Three dials on one upright axis must be held on their digits, and freed together when this part moves down 2.5 mm. Datum is the axis and the lowest dial's underside; X points sideways, Y back. The dials' rims are 2 mm thick, 23.4 mm across and 10.5 mm apart in height. Above each rim stands a drum of 9.1 mm radius. Each rim has one hole per digit, 1.9 mm along X and 1.5 mm along Y, that comes to X 4.1, Y 8.8. The drive is a helical vane of 9 mm radius, 1.3 mm thick, rising 20 mm a turn. When locked, its underside is 16.4 mm below datum at 60° from X, ± 0.5 mm by calibration. Its hub has a 6.1 mm radius, and it pushes with up to 6 N. The housing has guide slots about 1.8 mm wide at X 4.1, just under each dial and 12.8 mm below datum. Its wall is at Y 13.6, but the lowest slot is closed behind at Y 11.35. Yearly need: 5,000.

Everything that this part touches lies in one narrow plane at X 4.1, so it can be a flat piece, 1.6 mm thick, that slides in the housing's slots. A spine runs between the dials' rims and the wall, from Y 11.6 to 13.5.

Three arms carry pins of 1.6 × 1.2 mm, with 0.15 mm of play all round in the holes. They enter the rims by 1.6 mm, so the 2.5 mm stroke leaves 0.9 mm of air, or 0.4 mm at one end of the calibration. The last 0.6 mm is pointed and draws in a dial that stands up to nearly 4° off. A dial further off blocks its pin, and with it the drive.

At the foot a fork takes the vane from above and below, so the part is driven both ways without a spring. Its gap is 2.3 mm, because the vane climbs across the fork's thickness.

With 6 N on one pin, an arm 1.8 mm deep sees about 20 MPa. PPS with 40% glass carries that, and the flat shape moulds simply.

The model, in OpenSCAD:

```openscad
// Dial lock. A fork on the drive's vane, and a pointed pin under each dial. A dial that is off its digit bars its pin, and with it the drive. Drawn locked, with the brief's datum at Z 142

$fn = 96;

TWIST = 45;
DIAL_PITCH = 10.5;
DIAL_T = 2;
DRUM_R = 9.1;
DIALS = [for (i = [0:2]) 143 + i * DIAL_PITCH];

LOCK_X = 4.1;
LOCK_T = 1.6;
LOCK_R = 9.7;
LOCK_REACH = 1.6;
LOCK_POINT = 0.6;
LOCK_LIFT = 2.5;

VANE_R = 9;
VANE_T = 1.3;
VANE_Z = 122.5;
VANE_ANGLES = [5, 71];
VANE_LEAD = LOCK_LIFT * 360 / TWIST;

FORK_Y = 6.4;
FOOT_Y = 11.2;

// The height of the vane's underside, with the dials locked.
function vane_z(angle) = VANE_Z + VANE_LEAD * (angle - VANE_ANGLES[0]) / 360;

pin = sqrt(pow(LOCK_R, 2) - pow(LOCK_X, 2));
near = LOCK_X - LOCK_T / 2;
far = LOCK_X + LOCK_T / 2;
throat = sqrt(pow(VANE_R, 2) - pow(near, 2)) + 0.15;
rims = [for (z = DIALS) z - DIAL_T / 2];
reach = LOCK_REACH - LOCK_POINT;
under = vane_z(atan2(FORK_Y, far)) - 0.05;
over = vane_z(acos(near / VANE_R)) + VANE_T + 0.05;

fork = [
    [FOOT_Y, under - 1.6], [FORK_Y, under - 1.6], [FORK_Y, under], [throat, under],
    [throat, over], [FORK_Y, over], [FORK_Y, 132.5], [11.6, 137.5]
];
teeth = [for (z = rims) each [
    [11.6, z - 2.6], [pin - 0.6, z - 2.6], [pin - 0.6, z + reach],
    [pin + 0.6, z + reach], [pin + 0.6, z - 0.8], [11.6, z - 0.8]
]];
back = [[13.5, rims[2] - 0.8], [13.5, 137], [FOOT_Y, 133.5]];

// A prism along X from [y, z] corners.
module across(outline, width, x = 0) {
    translate([x, 0, 0])
        rotate([90, 0, 90])
            linear_extrude(height = width, center = true)
                polygon(outline);
}

// The tapered tip of a pin.
module point(width, depth, height, taper) {
    inset = height * tan(taper);
    linear_extrude(height = height, scale = [1 - 2 * inset / width, 1 - 2 * inset / depth])
        square([width, depth], center = true);
}

difference() {
    union() {
        across(concat(fork, teeth, back), LOCK_T, LOCK_X);
        for (z = rims)
            translate([LOCK_X, pin, z + reach])
                point(LOCK_T, 1.2, LOCK_POINT, 36);
    }
    translate([0, 0, rims[0] + DIAL_T + 1])
        cylinder(r = DRUM_R + 0.2, h = 3 * DIAL_PITCH);
}
```
